The ankle of a running robot pitches ±40° and rolls ±20° about two crossed pins, and this block joins them.

Datum: the centre of the pitch axis, which runs left to right. The roll axis runs front to back, 16 mm below it. Both pins are 10 mm. The shin's fork holds the pitch pin, with inner faces 22 mm apart; the foot's lugs hold the roll pin, with inner faces 44.2 mm apart. Use flanged plain bushes 10 x 12 x 9 (flange 18 x 1) at all four places, with about 0.1 mm of play at each flange.

At push-off the ground gives 1.35 kN and the two heel rods add up to 4.48 kN, so up to 5.8 kN passes through the block. There is 26 mm free above the pitch axis and 19 mm below the roll axis. It works close to the ground, in dust. We build 200 a year.

With 12 mm bush seats and axes 16 mm apart, only 4 mm of metal is left where the bores cross. All 5.8 kN goes through that place, and pressed bushes stretch it as well, so I choose quenched and tempered 42CrMo4, milled from bar and nickel plated.

The faces follow from the neighbours: 22 mm less two flanges and 0.2 mm of play gives a width of 19.8, and 44.2 gives a length of 42. Each bore runs right through, so both its seats are reamed in one pass and the pin cannot bind.

The lower part is a full-length bar with a round underside, about 4 mm thick round the bore. The upper part is only 21 mm long with a round top; that still backs the 18 mm bush flanges, and the rest would be dead weight near the foot. A 4.5 mm radius joins the two.

The pins press on the bushes with 5,800 / (2 x 9 x 10) = 32 MPa, modest for a lined bronze bush.

CAD program (build123d, mm):

```python
"""Ankle cross."""

import math
from build123d import *

ANKLE_DROP = 16
CROSS_HALF = 9.9
CROSS_LENGTH = 21
ANKLE_BUSH = (10, 12, 9)
LEAD_IN = 0.5


def side(x):
    """The plane across X; sketches on it are (y, z)."""
    return Plane.YZ.offset(x)


def front(y):
    """The plane across Y, looking forward; sketches on it are (x, z)."""
    return Plane.XZ.offset(-y)


def spot(at, way):
    """The face at a point, looking the given way."""
    return Plane(at, z_dir=way)


def both(points):
    """The points and their mirror images along the first axis."""
    return [*points, *((-p[0], *p[1:]) for p in reversed(points))]


def outline(corners, bevel=False):
    """A sketch through corners (u, v) or (u, v, size); size is a radius, or with bevel a chamfer."""
    points, ends = [Vector(*c[:2]) for c in corners], []
    with BuildSketch(mode=Mode.PRIVATE) as sketch:
        with BuildLine():
            for k, (corner, point) in enumerate(zip(corners, points)):
                size = corner[2] if len(corner) > 2 else 0
                back, on = (points[k - 1] - point).normalized(), (points[(k + 1) % len(points)] - point).normalized()
                half = math.radians(back.get_angle(on)) / 2
                reach = size if bevel else size / math.tan(half)
                ends.append((point + back * reach, point + on * reach))
                if size and bevel:
                    Line(*ends[-1])
                elif size:
                    ThreePointArc(ends[-1][0], point + (back + on).normalized() * (size / math.sin(half) - size), ends[-1][1])
            for (_, start), (end, _) in zip(ends, ends[1:] + ends[:1]):
                if (end - start).length > 1e-6:
                    Line(start, end)
        make_face()
    face = sketch.sketch.face()
    return Sketch([face if face.normal_at().Z > 0 else -face])


def lathe(profile):
    """The half section of a turned piece, from corners (diameter, z) or (diameter, z, chamfer)."""
    return Plane.XZ * outline([(p[0] / 2, *p[1:]) for p in profile], bevel=True)


def seat_bore(plane, d, depth):
    """A fitting bore with its lead-in."""
    revolve(plane * lathe([(0, 0), (d + 2 * LEAD_IN, 0), (d, -LEAD_IN), (d, -depth), (0, -depth)]), Axis(plane.origin, plane.z_dir), mode=Mode.SUBTRACT)


BUSH_SEATS = [face for way in (1, -1) for face in (spot((way * CROSS_HALF, 0, 0), (way, 0, 0)), spot((0, way * CROSS_LENGTH, -ANKLE_DROP), (0, way, 0)))]

low = -ANKLE_DROP - CROSS_HALF
with BuildPart() as cross:
    extrude(side(0) * outline(both([(CROSS_LENGTH, low), (CROSS_LENGTH, -6), (10.5, -6, 4.5), (10.5, 10.5, 10.5)])), CROSS_HALF, both=True)
    extrude(front(0) * outline(both([(CROSS_HALF, low, CROSS_HALF), (CROSS_HALF, 20)])), CROSS_LENGTH, both=True, mode=Mode.INTERSECT)
    for face in BUSH_SEATS:
        seat_bore(face, ANKLE_BUSH[1], CROSS_LENGTH)

result = cross.part
```
